A robot wrist is parked by a pin that drops into a wheel on its motor shaft. Design that wheel.

- Gear ratio 101; the joint may run on by 0.3° at most before it is caught.
- Pin: 5 mm, radial, edge broken 0.1 mm. Its tip stands 16.5 mm from the axis when pulled back and 14.5 mm when in. It weighs 2.4 g and has a 1.2 N spring.
- It must also catch at 180°/s of the joint, and must not be thrown out.
- Shaft: 17 mm, with a tolerance ring 0.5 mm thick and 3 mm wide, which slips at 0.45 N·m.
- Circlips on both sides leave 3 mm.
- 180 wheels a year.

How many claws? With six, 4 mm wide, the free gap is about 28° of the wheel, or 0.28° at the joint. Five would give 0.4°. At 180°/s a gap passes in 1.5 ms, and the spring drives the pin 0.6 mm in. Seven of that width would leave 1.1 ms and 0.28 mm, less than the broken edges of pin and claw together.

But the pin may land on a claw. The wheel then turns up to 32° before the pin can drop, and crosses the gap after that: a whole pitch of 60°, or 0.59° at the joint. So six claws with one pin would miss the 0.3° by 0.29°, and more claws alone can't mend it: they would have to stand 30° apart, where pin and claw already take 32°. A second pin, half a pitch out of step, would bring six claws to 0.297°, but the 0.003° left is 0.08 mm at the claws, too little for the pins' play and fall. So the wheel has seven claws only 3 mm wide, for two pins half a pitch out of step: from a slow start, one of the two catches within 25.7° of the wheel, or 0.255° at the joint, which leaves 0.045° for play and fall. At 180°/s such a gap passes in 1.3 ms and lets the pin 0.39 mm in, past the 0.3 mm of both broken edges.

The second pin, with a spring and solenoid like the first's, is asked of the brake's designer. Opposite the first it would hit the posts of the encoder bridge and the cap. Two and a half pitches round, at 128.6° on the side of the motor's leads, it is clear of all posts and just as far out of step. Its solenoid takes 15 mm outward, 24 mm across its ears and 10 mm of height there, so the designers of the motor can and the drive board are asked to move the leads' window and plug aside, and to give the board a second brake plug. That room isn't proven yet. With one pin alone this wheel runs on by up to 51.4°, or 0.51° at the joint, and misses the 0.3° by 0.21°. If the room can't be made, the lead engineer must choose between a joint laid out anew for two pins and a run-on of 0.51°.

The claws reach 16 mm radius, clear of the withdrawn pin, and stand 2.5 mm above the hub. Their flanks are undercut, so they meet the pin square and can't cam it out. Slipping at 0.45 N·m limits the force to 28 N, about 48 MPa at the claw's root, which has 0.8 mm fillets.

The wheel is laser-cut from 3 mm C45 and hardened against the pin's blows. Its 18 mm bore is ground, because the tolerance ring's grip depends on it.

The part in CadQuery (millimetres):

```python
"""Small star wheel."""

import math
import cadquery as cq

STAR_T = 3
CLAW_W, CLAW_H, CLAW_TIP_R, CLAW_ROOT_R = 3, 2.5, 0.2, 0.8
SLIP_RING_T = 0.5
PIN_D = 5


class SMALL:
    """Axes 4 to 6."""
    rear_bearing = (17, 26, 5)
    star_r, claws = 16, 7  # seven claws put two pins, 128.6 degrees apart, half a pitch out of step


j = SMALL

hub_r, length = j.star_r - CLAW_H, CLAW_H + 1
root = CLAW_W / 2 - length * math.tan(math.asin((PIN_D + CLAW_W) / 2 / j.star_r))

claw = (
    cq.Workplane("XY")
    .polyline([
        (j.star_r, -CLAW_W / 2),
        (j.star_r, CLAW_W / 2),
        (j.star_r - length, root),
        (j.star_r - length, -root),
    ])
    .close()
    .extrude(STAR_T)
    .edges("|Z and >X")
    .fillet(CLAW_TIP_R)
)

star = cq.Workplane("XY").circle(hub_r).extrude(STAR_T)
for i in range(j.claws):
    star = star.union(claw.rotate((0, 0, 0), (0, 0, 1), (i + 0.5) * 360 / j.claws))

star = (
    star.edges("|Z")
    .filter(lambda e: abs(math.hypot(e.Center().x, e.Center().y) - hub_r) < 0.01 and abs(e.Center().y) > 0.01)
    .fillet(CLAW_ROOT_R)
)

bore = cq.Workplane("XY").circle(j.rear_bearing[0] / 2 + SLIP_RING_T).extrude(STAR_T)
result = star.cut(bore)
```
